A small motor that spins a spray disc hangs from a 26 mm tube under a drone's rotor, and needs a dry housing. Heights are from the housing's lower rim, which stands on the shoulder of a separate end cap.

The cap's spigot, 37.94 mm across, enters for 13 mm. It has an O-ring at 9.5 mm and M3 threads on two opposite sides at 4 mm. The motor, 35 mm across, occupies 13 to 47 mm. The hanging tube's end is at 61 mm, and the motor's cable goes up inside it. A valve with an M4 stud, 4 mm long, mounts on the side at 40 mm, square to the cap's screws; its seat is 22 mm from the axis.

Loads are light apart from knocks. Pesticide wets the outside, and the motor draws up to 120 W. Plan for 8,000 a year.

The bores must line up so that the disc runs centrally below the tube, and a round housing suits the lathe. Aluminium 6061-T6 also carries away the motor's heat.

From below, a 38 mm bore takes the cap and O-ring, with a lead-in that spares the ring at the rim. It narrows to 35.6 mm around the motor, leaving 0.3 mm each side. At the top, a 26.1 mm socket takes 16 mm of the hanging tube, for bonding. A 22 mm opening below it stops the tube and passes the cable.

The outside is 44 mm across and tapers toward the tube. Its 4.2 mm wall holds the valve's whole stud, whose tip stays 0.5 mm from the motor. The stud's hole opens into the motor's room, so its thread is sealed with threadlocker. Two 3.4 mm holes pass the cap's screws. The O-ring slides across them on its way in, and sharp inner edges could cut it, so these edges have a smooth 0.5 mm radius. Three slanted flutes, 1.5 mm deep, are milled on each of two sides. The case is 77 mm long, and anodised.

CAD program (CadQuery, mm):

```python
"""Nozzle case, upright about Z. Its lower rim is at z = -239: add 239 to a z for the height above the rim."""

import cadquery as cq

FLUTE_DEPTH = 1.5
STALK_D = 26
STALK_Z = (-178, -30)
NOZZLE_D, NOZZLE_BORE, MOTOR_ROOM_D, NOZZLE_Z = 44, 38, 35.6, (-239, -162)
NOZZLE_CAP_Z = (-261, -226)
NOZZLE_SCREW_Z = -235
NOZZLE_FLUTES, NOZZLE_FLUTE = (-217, -210, -203), (14, 3, 35)  # heights; length, width and slant
VALVE_Z = -199
VALVE_STUD = 4


def both(half):
    return (-half, half)


def nozzle_case_profile():
    """Outside from the top down, and inside from the bottom up."""
    (low, top), r, bore, neck = NOZZLE_Z, NOZZLE_D / 2, NOZZLE_BORE / 2, STALK_D / 2 + 0.05
    outside = [(neck + 1.2, top), (neck + 2, top - 4), (r, top - 20), (r, low + 0.5), (r - 0.5, low)]
    room = [(bore, NOZZLE_CAP_Z[1] + 1), (MOTOR_ROOM_D / 2, NOZZLE_CAP_Z[1] + 3), (MOTOR_ROOM_D / 2, top - 22)]
    return outside, [(bore + 0.6, low), (bore, low + 1.5), *room, (11, top - 22), (11, STALK_Z[0]), (neck, STALK_Z[0]), (neck, top - 0.4), (neck + 0.4, top)]


outside, inside = nozzle_case_profile()
case = cq.Workplane("XZ").polyline(outside + inside).close().revolve(360, (0, 0), (0, 1))

screw_hole = cq.Workplane("XZ", origin=(0, 0, NOZZLE_SCREW_Z)).circle(3.4 / 2).extrude(NOZZLE_D, both=True)
inner_y = NOZZLE_BORE / 2 + 1
screw_edges = cq.selectors.BoxSelector((-3, -inner_y, NOZZLE_SCREW_Z - 2), (3, inner_y, NOZZLE_SCREW_Z + 2))
case = case.cut(screw_hole).edges(screw_edges).fillet(0.5)  # the O-ring slides across the inner edges

valve_hole = cq.Workplane("YZ", origin=(0, 0, VALVE_Z)).circle(VALVE_STUD / 2).extrude(NOZZLE_D)
case = case.cut(valve_hole)

for y in both(NOZZLE_D / 2):  # slanted flutes
    flutes = (
        cq.Workplane("XZ", origin=(0, y, 0))
        .pushPoints([(0, z) for z in NOZZLE_FLUTES])
        .slot2D(*NOZZLE_FLUTE)
        .extrude(FLUTE_DEPTH, both=True)
    )
    case = case.cut(flutes)

result = case
```
